Two of these ribs (2,000 a year) carry a snow plow's tripping blade on its hinges, each taking 16 kN through a 45 mm boss on the hinge axis and 4 kN from a spring tab 80 mm ahead and 367 mm above it. From that axis, the mid-line of the 3 mm skin, bent to an inner radius of 6 mm, runs through points 67 ahead and 181 below, 34 ahead and 6 above, 79 ahead and 184 above, and 173 ahead and 309 above, then leans 53 degrees forward to a 60 mm box stiffener 115 mm farther up; an 80 x 40 x 6 mm angle backs its lowest 80 mm, short leg on top and pointing back. At rest the rib bears on a 44 mm high pad, 27 ahead and 369 above; tripped 52 degrees, it stops on a face from 138 behind and 47 below to 158 behind and 82 below, and it must always miss a beam 7 behind, 65 to 135 above.

One flat profile can do all of this: stiffen the skin, hold the hinge, and form both stops. I laser-cut it from 12 mm S355, and it is welded in and powder coated with the blade. Being flat, it serves left and right.

The front edge follows the back of the skin and ends against the stiffener. A slot 6.6 mm wide takes the angle's short leg, so the rib also grips the angle from below.

The boss sits in a 45.3 mm hole. At 16 kN it bears with 16,000 / (45 x 12) = 30 MPa, before the weld helps.

Higher up, a straight shoulder 27 mm ahead of the axis lies on the pad. Between the two, the back edge stays 2 mm behind the axis, which leaves 5 mm to the beam.

For the tail I turn the line of the stop face back through 52 degrees. On it I cut an edge about 27 mm long, from 51 behind and 131 below to 41 behind and 156 below. Its lower 20 mm meet the stop flat, and the upper 7 mm stand above the face.

The part in CadQuery (millimetres):

```python
"""Hinge rib. Its shoulder rests on a pad of the top beam, and its tail meets the spring anchor at full trip.

The solid's origin is on the hinge axis. The side-view points (y back, z up) are counted from the plow's upright
pivot at ground level.
"""

from math import atan2, cos, degrees, dist, radians, sin
import cadquery as cq

def step(point, length, lean):
    """The side-view point (y, z) so far from another, along a line that leans back from upright."""
    return point[0] + length * sin(radians(lean)), point[1] + length * cos(radians(lean))


GAP = 0.3  # play of a pin in holes drilled in line after welding, and of a round part in its cut seat
FIT = 0.6  # play of loose pivots, and of plate or box tube in a cut opening, where it lies against one side
TOE, LEAN = (-187, 0), 10
BOARD_T = 3
BOARD_R = 6
BOARD_FOOT = 60
FACETS = [(190, LEAN), (184, -14), (156, -37), (213, -53), (30, 0), (50, 80)]
CREASES = [step(step(TOE, BOARD_FOOT, LEAN), BOARD_T / 2, LEAN + 90)]
for facet in FACETS:
    CREASES.append(step(CREASES[-1], *facet))
ANGLE_H, ANGLE_W, ANGLE_T = 80, 40, 6
STIFFENER = 60
STIFFENER_AT = 115
RIB_PEAK = (-245, 675)
RIB_FOOT = 20
HINGE = (-108, 240)
HINGE_RIB_T = 12
TRIP = 52
HINGE_BOSS_D = 45
ANCHOR = (38, 200)
ANCHOR_T = 20
ANCHOR_BACK = 22
PAD_L = 44
PAD_T = 10
SPRING_LEAN = -29
NECK_Z = 470
NECK_HALF = 202
NOSE_T = 20
BUSH_FLANGE_T = 2.5
END_PLAY = 0.5
THRUST_T = 4
FRAME_Z, TUBE_HALF = NECK_Z + THRUST_T / 2, NECK_HALF - NOSE_T - BUSH_FLANGE_T - END_PLAY - THRUST_T / 2
PIVOT_PLATE_T = 10
BEAM = 60
TOP_BEAM_Y = -95
LOW_BEAM_W = 70
LOW_BEAM_Y = -66
TOP_BEAM = TOP_BEAM_Y, FRAME_Z + TUBE_HALF - PIVOT_PLATE_T - BEAM / 2
LOW_BEAM = LOW_BEAM_Y, FRAME_Z - TUBE_HALF + PIVOT_PLATE_T + LOW_BEAM_W / 2


def on_facet(index, along, behind):
    """A side-view point so far up a facet, and so far behind the moldboard's back."""
    lean = FACETS[index][1]
    return step(step(CREASES[index], along, lean), BOARD_T / 2 + behind, lean + 90)


def back_crease(index):
    """The side-view point where the backs of two neighbouring facets meet."""
    below, above = FACETS[index - 1][1], FACETS[index][1]
    return step(CREASES[index], BOARD_T / 2 / cos(radians((below - above) / 2)), (below + above) / 2 + 90)


def rib(back, thickness, holes=()):
    """A rib on the moldboard, from the edge angle to the top stiffener; back is its free edge, from the top down."""
    under, over = ANGLE_H - ANGLE_T - FIT, ANGLE_H
    notch = [(RIB_FOOT, ANGLE_W), (RIB_FOOT, ANGLE_T), (under - 6, ANGLE_T), (under, ANGLE_T + 6), (under, ANGLE_W + 1),
             (over, ANGLE_W + 1), (over, 0)]
    bends = [back_crease(index) for index in (1, 2, 3)]
    front = [*[on_facet(0, *point) for point in notch], *bends,
             on_facet(3, STIFFENER_AT, 0), on_facet(3, STIFFENER_AT, STIFFENER)]
    sketch = cq.Workplane("YZ", origin=(0, -HINGE[0], -HINGE[1])).polyline([*front, *back]).close()
    for centre, diameter in holes:
        sketch = sketch.moveTo(*centre).circle(diameter / 2)
    piece = sketch.extrude(thickness / 2, both=True)
    # the front follows the outer radius of the moldboard's bends
    first, second, third = [cq.selectors.NearestToPointSelector((0, y - HINGE[0], z - HINGE[1])) for y, z in bends]
    return piece.edges("|X").edges(first + second + third).fillet(BOARD_R + BOARD_T)


def at_rest(point):
    """Where a side-view point of the tripped blade lies when the blade is upright."""
    return step(HINGE, dist(HINGE, point), degrees(atan2(point[0] - HINGE[0], point[1] - HINGE[1])) + TRIP)


pad, beam = TOP_BEAM_Y - BEAM / 2 - PAD_T, LOW_BEAM_Y - LOW_BEAM_W / 2 - 5
shoulder = [RIB_PEAK, (pad, TOP_BEAM[1] + PAD_L / 2), (pad, TOP_BEAM[1] - BEAM)]
waist = [(beam, LOW_BEAM[1] + LOW_BEAM_W), (beam, HINGE[1] + 55), step(HINGE, 55, 70)]
stop = step(ANCHOR, ANCHOR_T / 2, SPRING_LEAN - 90)
tail = [at_rest(step(stop, along, SPRING_LEAN)) for along in (5, -ANCHOR_BACK)]

result = rib([*shoulder, *waist, *tail], HINGE_RIB_T, [(HINGE, HINGE_BOSS_D + GAP)])
```
